On the front of a robot's mast, a housing must cover a router, a speaker and a stop button. These hang on a bracket of their own, 200 mm wide and 130 deep, which clamps the housing's back wall against the mast. The datum is the centre of a 24 mm cable hole in the mast's face. Four M4 screws pass at x ±50, 10 below it and 14 above. The bracket reaches from 29 below to 29 above, with nuts 2 mm proud underneath, and goes in from the top. A flat plastic lid then lies level with the bracket's top and is held to the housing by M3 screws. Nothing may stand more than 205 mm ahead of the mast or hang lower than 70 below the datum. The housing bears only its own weight and the lid, and is wiped daily. We make 20 a year.

With the equipment on its own bracket, this is only a cover, so 1.5 mm 5052 is enough. It is laser-cut, folded to a pan and powder coated.

The pan is 250 wide, 150 deep and 64 high. Its floor lies 35 below the cable hole, which leaves 4.5 mm under the bracket for the nuts. Only the two ends have flanges for the lid, each 19 mm wide. The mouth between them is 212 mm, so the 200 mm bracket drops straight in. Four clinch nuts in the flanges take the lid's M3 screws.

The end walls lap inside the corners with a 0.2 mm gap. They are left unwelded, which keeps weld heat out of thin sheet. The powder coat, some 0.08 mm on each face, can't be relied on to fill the gap, and the bend reliefs leave a 3.5 mm hole at each bottom corner. Left open, the corners would let in water and dirt from the daily wiping. So after coating, and before the bracket goes in, all four are sealed from inside with neutral-cure silicone over their full height, and the holes are filled flush against tape stuck over them outside. The back wall has the cable hole and four clearance holes and needs no stiffening, as it is clamped between bracket and mast.

The part in OpenSCAD (millimetres):

```openscad
// Box. A folded pan with lapped corners; two flanges carry the lid.
//
// The origin lies under the middle of the pan's floor, 35 below the cable hole's centre and 75 ahead of the mast's face; +Y points to the mast.
// MAST_Y, BOX_Z and the places of the screws and the cable hole are given in the whole robot's coordinates, and the code converts them.

$fn = 96;

SIDES = [1, -1];  // left, right
CLEAR_M4 = 4.5;
CLINCH_HOLE_M3 = 4.2;
MAST_Y = 95;
BOX_W = 250;
BOX_L = 150;
BOX_Z = 981;
BOX_H = 64;
BOX_T = 1.5;
BOX_FLANGE = 19;
BOX_CORNER_GAP = 0.2;  // the corners are left unwelded, and are sealed with silicone after coating
BOX_SCREWS = [for (z = [1006, 1030], s = SIDES) [s * 50, z]];
BOX_PORT_Z = 1016;
BOX_PORT_D = 24;
LID_SCREWS = [for (s = SIDES, y = [-35, 75]) [s * 113, y]];

y = BOX_L / 2;
t = BOX_T;
notch = 2 * t + 0.5;
middle = MAST_Y - BOX_L / 2;
eps = 0.01;

// The section of a sheet folded into a U, w wide and h high outside, with an inner bend radius of t.
module channel(w, h) {
    module core() translate([2 * t - w / 2, 2 * t]) square([w - 4 * t, h]);

    intersection() {
        translate([-w / 2, 0]) square([w, h]);
        difference() {
            offset(r = 2 * t) core();
            offset(r = t) core();
        }
    }
}

// The section of both side walls above the notches, with the flanges folded inwards.
module flanged_sides() {
    opening = BOX_W - 2 * BOX_FLANGE;
    difference() {
        translate([0, BOX_H]) mirror([0, 1]) channel(BOX_W, BOX_H - notch);
        translate([-opening / 2, 0]) square([opening, BOX_H + 1]);
    }
}

// A hole through the back wall, at a height in the robot's coordinates.
module back_hole(d, x, z) {
    translate([x, y + eps, z - BOX_Z])
        rotate([90, 0, 0])
            cylinder(d = d, h = t + 2 * eps);
}

difference() {
    union() {
        // floor, with the front and back walls
        rotate([90, 0, 90])
            linear_extrude(BOX_W - 2 * notch, center = true)
                channel(BOX_L, BOX_H);

        // bends from the floor into the side walls, between the corner notches
        rotate([90, 0, 0])
            linear_extrude(BOX_L - 2 * notch, center = true)
                channel(BOX_W, 2 * notch);

        // side walls and flanges
        rotate([90, 0, 0])
            linear_extrude(2 * (y - t - BOX_CORNER_GAP), center = true)
                flanged_sides();

        // front and back walls lap the ends of the side walls
        for (s = SIDES)
            translate([-BOX_W / 2, s * (y - t / 2) - t / 2, notch])
                cube([BOX_W, t, BOX_H - notch]);
    }

    for (p = LID_SCREWS)
        translate([p[0], p[1] - middle, BOX_H - t - eps])
            cylinder(d = CLINCH_HOLE_M3, h = t + 2 * eps);

    for (p = BOX_SCREWS)
        back_hole(CLEAR_M4, p[0], p[1]);
    back_hole(BOX_PORT_D, 0, BOX_PORT_Z);
}
```
